Needed: 40 a year of the part that links a motor's magnet ring to its shaft and propeller. It turns at 46,000 rpm and passes on 0.23 N m. Heights are from the motor's mounting face.

- Magnet ring: bore 26.4 mm, outside 29 mm, top at 15.2 mm.
- Fourteen magnets, 4.2 mm wide, lie in the ring with their tops at 13.4 mm and inner faces on 24.4 mm diameter. They must be evenly spaced.
- Fixed windings reach up to 15.15 mm, between 7.2 and 11 mm radius. They need cooling air.
- Shaft: 5.03 mm diameter, with a 6.5 mm collar whose top is at 14.9 mm.
- Propeller: nylon hub, 13.5 mm across, seated at 19 mm and drawn down by an M5 nut. It must not slip.
- The ring must run true to the shaft within the motor's 0.2 mm air gap.

Spigot and shaft seat decide how true the ring runs, so both are turned in one chucking from aluminium 7075, which keeps the spinning mass low. The 5 mm bore presses on the shaft with 0.03 mm of interference, and the hub rests on its collar, so the propeller nut clamps the cap as well.

The 26.36 mm spigot goes down to 11 mm. Fourteen slots, 4.28 mm wide, turn its end into a comb that spaces the magnets; they stop 0.1 mm above the magnets' tops.

The crown's underside is at 15.9 mm, 0.75 mm over the windings. Six windows let air through and leave spokes 2.2 mm wide. They are milled only 0.1 mm past the underside, because deeper ones would cut into the comb's root at the rim.

Twelve grooves, 0.25 mm deep, give the 12 mm seat a bite on the nylon hub.

The model, in FreeCAD:

```python
"""Bell cap."""

import math
import FreeCAD as App
import Part
from FreeCAD import Vector

BELL_D = 29
RING_TOP = 15.2
RING_ID = 26.4
STATOR_D = 24
STATOR_H = 7
STATOR_Z = 6.4
POLES = 14
AIR_GAP = 0.2
STATOR_TOP = STATOR_Z + STATOR_H
MAGNET_W, MAGNET_PLAY, COMB_H = 4.2, 0.08, 2.5  # teeth on the cap space the magnets
CAP_RIM_Z, CAP_UNDER, CAP_HUB_D, CAP_HUB_Z, CAP_CROWN_Z, SEAT_D, SEAT_Z = 17.2, 15.9, 9, 14.9, 18.4, 12, 19
SKIRT_D, SKIRT_Z = STATOR_D + 2 * AIR_GAP, STATOR_TOP + 0.1 - COMB_H
SPOKES, SPOKE_W, SPOKE_R, SPOKE_IN, SPOKE_OUT = 6, 2.2, 1.3, 6.5, 12.9
WINDOW_FLOOR = CAP_UNDER - 0.1  # the windows just break through, and leave the skirt its hold on the rim
SERRATIONS, SERRATION_DEEP = 12, 0.25  # they bite into the propeller's hub
SHAFT_D = 5
GLUE = 0.04
LEAD = 0.3


def turned(points):
    """A half section, radius against height, revolved about z."""
    corners = [Vector(r, 0, z) for r, z in points]
    half = Part.Face(Part.makePolygon(corners + corners[:1]))
    return half.revolve(Vector(0, 0, 0), Vector(0, 0, 1), 360)


def polar(radius, angle):
    return radius * math.cos(math.radians(angle)), radius * math.sin(math.radians(angle))


def around(shape, count):
    """Copies of a shape, evenly spaced about z."""
    return [shape.rotated(Vector(0, 0, 0), Vector(0, 0, 1), i * 360 / count) for i in range(count)]


def bell_window():
    def corner(radius, side):
        angle = 180 / SPOKES - math.degrees(math.asin(SPOKE_W / 2 / radius))
        x, y = polar(radius, side * angle)
        return Vector(x, y, WINDOW_FLOOR)

    in_low, in_high = corner(SPOKE_IN, -1), corner(SPOKE_IN, 1)
    out_low, out_high = corner(SPOKE_OUT, -1), corner(SPOKE_OUT, 1)
    outline = Part.Wire([
        Part.makeLine(in_low, out_low),
        Part.Arc(out_low, Vector(SPOKE_OUT, 0, WINDOW_FLOOR), out_high).toShape(),
        Part.makeLine(out_high, in_high),
        Part.Arc(in_high, Vector(SPOKE_IN, 0, WINDOW_FLOOR), in_low).toShape(),
    ])
    height = SEAT_Z - WINDOW_FLOOR
    window = Part.Face(outline).extrude(Vector(0, 0, height))
    upright = [e for e in window.Edges if e.BoundBox.ZLength > height / 2]
    return window.makeFillet(SPOKE_R, upright)


bore, rim, spigot, skirt = SHAFT_D / 2, BELL_D / 2, (RING_ID - GLUE) / 2, SKIRT_D / 2
cap = turned([(bore + LEAD, CAP_HUB_Z), (CAP_HUB_D / 2, CAP_HUB_Z), (CAP_HUB_D / 2, CAP_UNDER), (skirt, CAP_UNDER), (skirt, SKIRT_Z),
              (spigot - LEAD, SKIRT_Z), (spigot, SKIRT_Z + LEAD), (spigot, RING_TOP), (rim, RING_TOP), (rim, CAP_RIM_Z - 0.5),
              (rim - 0.5, CAP_RIM_Z), (SEAT_D / 2 + 0.6, CAP_CROWN_Z), (SEAT_D / 2, SEAT_Z), (bore, SEAT_Z), (bore, CAP_HUB_Z + LEAD)])

slot_w = MAGNET_W + MAGNET_PLAY
slot = Part.makeBox(5, slot_w, COMB_H, Vector(skirt - 5 / 2, -slot_w / 2, SKIRT_Z))
cap = cap.cut(around(slot, POLES))

cap = cap.cut(around(bell_window(), SPOKES))

groove = Part.Face(Part.makePolygon([
    Vector(0, 0, SEAT_Z - SERRATION_DEEP),
    Vector(0, SERRATION_DEEP, SEAT_Z),
    Vector(0, -SERRATION_DEEP, SEAT_Z),
    Vector(0, 0, SEAT_Z - SERRATION_DEEP),
])).extrude(Vector(SPOKE_IN, 0, 0))
cap = cap.cut(around(groove, SERRATIONS))

result = cap.removeSplitter()
Part.show(result)
```
